Four identical posts hold the lift motor's plate above the floor of a drone dock; we need 240 a year. Measure heights from the floor. The plate's underside is at 39 mm. An M6 screw comes down through each post into a thread below the floor, and passes the plate in a slot 6.6 mm wide, along which the plate slides to tension the belt.

Two of the posts also carry a ball bearing, 10 × 30 × 9 mm, whose inner ring measures 16.4 mm outside. The back of a 9 mm belt runs on it, between 18.5 and 27.5 mm. Allow 200 N sideways from the belt. The space is damp at times. Posts with and without a bearing must be interchangeable.

The post is a spacer and an axle in one, so it's turned from 6061-T6 bar. It is 39 mm long with a 6.4 mm bore for the M6 screw.

The lower 18.5 mm is 15 mm in diameter. That shoulder sets the bearing level with the belt, and stays inside the 16.4 mm inner ring, so it can't rub the outer one. Above it the post is 9.97 mm, a slide fit in the bearing that retaining compound fixes. A short taper to 9.2 mm leads the bearing on.

Belt load acts 4.5 mm above the shoulder: 200 × 4.5 / 81 mm³ = 11 MPa. At the floor, even without help from the plate, it's 200 × 23 / 320 mm³ = 14 MPa.

The top is the weak place. Over the 6.6 mm slot only about 11 mm² of its end bears on the plate. The screw is therefore limited to about 2 kN, or 180 MPa there. Four posts still hold the plate with 4 × 2,000 × 0.15 = 1,200 N of friction.

The model, in build123d:

```python
"""Motor post."""

from build123d import *

FLOOR_Z = 54
LIFT_BELT_Z = FLOOR_Z + 23
BELT_W = 9
MOTOR_PLATE_Z = 93


def turned(profile):
    """A profile of (radius, z) revolved about z."""
    with BuildSketch(Plane.XZ) as section:
        Polygon(*profile, align=None)
    revolve(section.sketch, Axis.Z)


POST_H, POST_STEP = MOTOR_PLATE_Z - FLOOR_Z, LIFT_BELT_Z - BELT_W / 2 - FLOOR_Z
MOTOR_POST = [(3.2, 0), (7.5, 0), (7.5, POST_STEP), (4.985, POST_STEP), (4.985, POST_H - 0.4), (4.6, POST_H), (3.2, POST_H)]

with BuildPart() as post:
    turned(MOTOR_POST)

result = post.part
```
